- Gives screws a hold in the thin top wall of a gripper's side beam, a box of 4 mm steel sheet that is open below.
- The beam hangs under a 20 mm plate that is 280 mm wide, on three M8 screws from above. They stand 120 mm apart on the beam's centre line, the middle one at the plate's middle.
- Load: about 15 kg of beam, drive and pulleys, plus a 440 N belt pull along the beam, reversing at every pick.
- Datum for height: the underside of the beam's top wall. A 14 mm cross bar lies below it, 110 mm from the middle, with its top 13 mm down. Moving screw heads pass 20 mm down.
- Once the beam is assembled, a 25 mm belt runs lengthwise under the screws, between side walls 68 mm apart. That leaves no room to work a spanner from below.
- Two in each gripper, 40 a year.

Four millimetres of sheet would give an M8 screw only about three turns of thread, and loose nuts can't be held above the belt. So a bar is welded under the top wall and tapped in place.

It is S235 flat bar, 30 x 10 mm, sawn to 268 mm. Ten millimetres hold eight turns of M8 and leave 3 mm over the cross bar, so there is little room for more. The length takes all three screws, with 14 mm beyond the outer ones, and stays within the 280 mm plate.

One long bar, instead of three small pads, also stiffens the sheet between the screws when the belt's pull reverses. The three threads are tapped after welding, through the clearance holes in the beam's wall, so they line up with them.

CAD program (CadQuery, mm):

```python
"""Beam pad. z = 0 is the upper face of the beam's top wall, 4 above the brief's datum; x = 0 is the middle screw, y = 0 the gripper's middle."""

import cadquery as cq

TOP_PLATE_W, GRIPPER_W = 280, 770
BEAM_W = 76
BEAM_T = 4
BEAM_PAD_W, BEAM_PAD_T = 30, 10
BEAM_OUT, BEAM_IN = -GRIPPER_W / 2, BEAM_W - GRIPPER_W / 2
BELT_Y = (BEAM_OUT + BEAM_IN) / 2
BEAM_SCREWS = [(-120, 0), (0, 0), (120, 0)]

pad = (
    cq.Workplane("XY", origin=(0, BELT_Y, -BEAM_T - BEAM_PAD_T))
    .rect(TOP_PLATE_W - 12, BEAM_PAD_W)
    .extrude(BEAM_PAD_T)
    .faces(">Z")
    .workplane(centerOption="CenterOfMass")
    .pushPoints(BEAM_SCREWS)
    .hole(8)
)

result = pad
```
